Our robot's column has to turn 225 degrees each way and then meet a hard stop. A fixed pin alone can't do that, since it would stop the column within one turn. So there is a loose piece between pin and column, and that's yours.

It slides in a curved groove in the top of the column's pulley: mean radius 32 mm, 4.1 wide, 3 deep, with round ends centred 72.2 degrees either side of its middle. A fixed plate lies 7 above the groove's floor. From it hangs a 4 mm steel pin, also at radius 32, which ends 0.2 above the pulley. At the column's zero the pin is opposite the groove's middle. The drive can push with 12 N m at its peak. It runs dry, in a cleanroom. Twenty a year.

The pin pushes the dog along its groove until the dog meets the groove's end, and only then does the column stop. The dog's length therefore sets the range. With its end radii centred 10 degrees either side of its middle, it slides 62.2 degrees each way. Pin and dog touch with their centres 17.2 degrees apart, so the stop comes at 180 + 62.2 - 17.2 = 225 degrees.

It is a curved bar, 4 wide and about 15 long, with round ends that fit the groove's. It is milled from 303 stainless, which needs no coating that could wear off.

At radius 32 the drive's 12 N m makes 375 N. On the 4 x 3 end in the groove that is 31 MPa. Pin and groove push at different heights, which tries to tip the dog. Its height of 6.8 leaves only 0.2 under the plate, so it can't climb out.

CAD program (FreeCAD, mm):

```python
"""Stop dog. Lies in the turn pulley's groove; the drive plate's pin pushes it along until it meets the groove's end."""

import math

import FreeCAD as App
import Part
from FreeCAD import Vector

DECK_Z = 780
HEAD_T = 12
HEAD_Z = DECK_Z - HEAD_T
LIFT_UP = 250
BUFFER_H = 8
CARRIAGE_TOP = HEAD_Z - BUFFER_H - LIFT_UP
HOUSING_H = 140
HOUSING_Z = CARRIAGE_TOP - HOUSING_H
DRIVE_PLATE_T = 10
DRIVE_PLATE_Z = HOUSING_Z - DRIVE_PLATE_T
TURN_PULLEY_W = 16
TURN_BELT_Z = DRIVE_PLATE_Z - 4 - TURN_PULLEY_W
STOP_PIN = (4, 10)
DOG_R, DOG_AT, DOG_ARC, DOG_SUNK, DOG_PLAY = 32, 90, 10, 3, 0.2  # the sliding dog that stops the column beyond half a turn


def polar(r, angle, z=0):
    return Vector(r * math.cos(math.radians(angle)), r * math.sin(math.radians(angle)), z)


def arc_slot(r, middle, half, w, a, b):
    """About an upright axis; half is the angle from its middle to the centre of each round end."""
    start, end = middle - half, middle + half
    inner, outer = r - w / 2, r + w / 2
    start_tip = polar(r, start, a) + polar(w / 2, start - 90)
    end_tip = polar(r, end, a) + polar(w / 2, end + 90)
    edges = [
        Part.Arc(polar(outer, start, a), polar(outer, middle, a), polar(outer, end, a)).toShape(),
        Part.Arc(polar(outer, end, a), end_tip, polar(inner, end, a)).toShape(),
        Part.Arc(polar(inner, end, a), polar(inner, middle, a), polar(inner, start, a)).toShape(),
        Part.Arc(polar(inner, start, a), start_tip, polar(outer, start, a)).toShape(),
    ]
    return Part.Face(Part.Wire(edges)).extrude(Vector(0, 0, b - a))


DOG_Z = TURN_BELT_Z + TURN_PULLEY_W - DOG_SUNK

result = arc_slot(DOG_R, DOG_AT, DOG_ARC, STOP_PIN[0], 0, DRIVE_PLATE_Z - DOG_PLAY - DOG_Z)
Part.show(result)
```
